This ring holds the stator of a robot joint's motor and joins the housings before and behind it. Heights are from its rear joint face.

- Stator: 60 mm outside, 10 mm long, rear face at 22 mm. Its windings are 56.4 mm across and stand out 4.5 mm at each end.
- Rear plate: a 65.93 mm spigot, then a 65.5 mm cup that reaches up to 16.5 mm.
- Front housing: joint face at 24.5 mm, with a 66 mm bore that runs on to 32.5 mm.
- Four M3 screws pass right through on a 72 mm circle, at 30°, 120°, 210° and 300°.
- On the same circle a 3 mm dowel sets each joint, at 180° in the rear and 0° in front. Both stay in this part.

Both neighbours are 80 mm outside, and the surface runs flush. The motor's torque peaks at 0.8 N m, and its heat must leave through this part. We build 1,000 a year.

The ring must centre the stator, carry its heat away and line up two neighbours. 6061-T6 conducts well, and tube saves boring out the middle. It is turned in two chuckings, then drilled from both ends.

The stator is bonded into a 60.05 mm seat against a shoulder. The shoulder's 58.4 mm bore leaves 0.8 mm of stop and clears the windings by 1 mm a side. At 0.8 N m the bond sees 0.8/0.03 = 27 N over 1,790 mm², so 0.015 MPa.

In front, the seat's wall becomes a 65.93 mm spigot, 7.5 mm long. It ends 0.5 mm short of the bore's bottom, so the joint faces meet first. The 66 mm rear bore is 17 mm deep and clears the cup by the same 0.5 mm.

The 7 mm wall outside takes the 3.4 mm screw holes. Dowel holes of 2.98 mm grip their pins.

CAD program (FreeCAD, mm):

```python
"""Motor housing. Its origin lies on the rear joint face; the Z_ heights count from the robot joint's rear end, 14 mm behind that face."""

import math
import FreeCAD as App
import Part
from FreeCAD import Vector

Z_MOTOR_HOUSING = 14
Z_FRONT_HOUSING = 38.5
BODY_D = 80
EDGE = 0.3  # broken edges and seams
LEAD = 0.5  # lead-in chamfers
TIGHT = 0.02  # interference of a press fit, reamed or ground
BOND = 0.05  # gap of a bonded seat
M3_CLEAR = 3.4
DRILL_POINT = 140
PILOT_D = 66
SPIGOT_D = PILOT_D - 0.07  # mean play of H8 on f7
TIE_PCD = 72
TIES = 4
TIE_START = 30
DOWEL_D = 3
DOWEL_HOLE = 5
FRONT_DOWEL_ANGLE = 0
REAR_DOWEL_ANGLE = 180
Z_CUP_TOP = 30.5
Z_STACK = 36
STATOR_D = 60
STACK = 10
STATOR_SHOULDER_D = 58.4


def outline(origin, *corners):
    """A turned outline as (diameter, z) about the piece's origin, from corners (diameter, height) or (diameter, height, chamfer)."""
    points = []
    for k, (d, z, *chamfered) in enumerate(corners):
        for other in (corners[k - 1], corners[(k + 1) % len(corners)]) if chamfered else ():
            share = chamfered[0] / math.hypot((other[0] - d) / 2, other[1] - z)
            points.append((d + (other[0] - d) * share, z + (other[1] - z) * share - origin))
        if not chamfered:
            points.append((d, z - origin))
    return points


def half_section(points):
    """The face that is revolved about z."""
    corners = [Vector(d / 2, 0, z) for d, z in points]
    return Part.Face(Part.makePolygon(corners + corners[:1]))


def drilled(d, depth, way, position):
    """A blind hole that ends in the drill's point; it runs from its position up (way 1) or down (-1)."""
    point = d / 2 / math.tan(math.radians(DRILL_POINT / 2))
    axis = Vector(0, 0, way)
    bore = Part.makeCylinder(d / 2, depth, position, axis)
    tip = Part.makeCone(d / 2, 0, point, position + axis * depth, axis)
    return bore.fuse(tip)


def polar(radius, angle, z=0):
    return Vector(radius * math.cos(math.radians(angle)), radius * math.sin(math.radians(angle)), z)


MOTOR_HOUSING_OUTLINE = outline(
    Z_MOTOR_HOUSING,
    (STATOR_D + BOND, Z_STACK + STACK, LEAD), (SPIGOT_D, Z_STACK + STACK, LEAD), (SPIGOT_D, Z_FRONT_HOUSING), (BODY_D, Z_FRONT_HOUSING, EDGE),
    (BODY_D, Z_MOTOR_HOUSING, EDGE), (PILOT_D, Z_MOTOR_HOUSING, LEAD), (PILOT_D, Z_CUP_TOP + LEAD), (STATOR_SHOULDER_D, Z_CUP_TOP + LEAD, EDGE),
    (STATOR_SHOULDER_D, Z_STACK), (STATOR_D + BOND, Z_STACK))

top = Z_FRONT_HOUSING - Z_MOTOR_HOUSING
housing = half_section(MOTOR_HOUSING_OUTLINE).revolve(Vector(0, 0, 0), Vector(0, 0, 1), 360)
holes = []
for k in range(TIES):
    holes.append(Part.makeCylinder(M3_CLEAR / 2, top + 2, polar(TIE_PCD / 2, TIE_START + k * 360 / TIES, -1)))
for angle, z, way in ((REAR_DOWEL_ANGLE, 0, 1), (FRONT_DOWEL_ANGLE, top, -1)):
    holes.append(drilled(DOWEL_D - TIGHT, DOWEL_HOLE, way, polar(TIE_PCD / 2, angle, z)))
for hole in holes:
    housing = housing.cut(hole)

result = housing
Part.show(result)
```
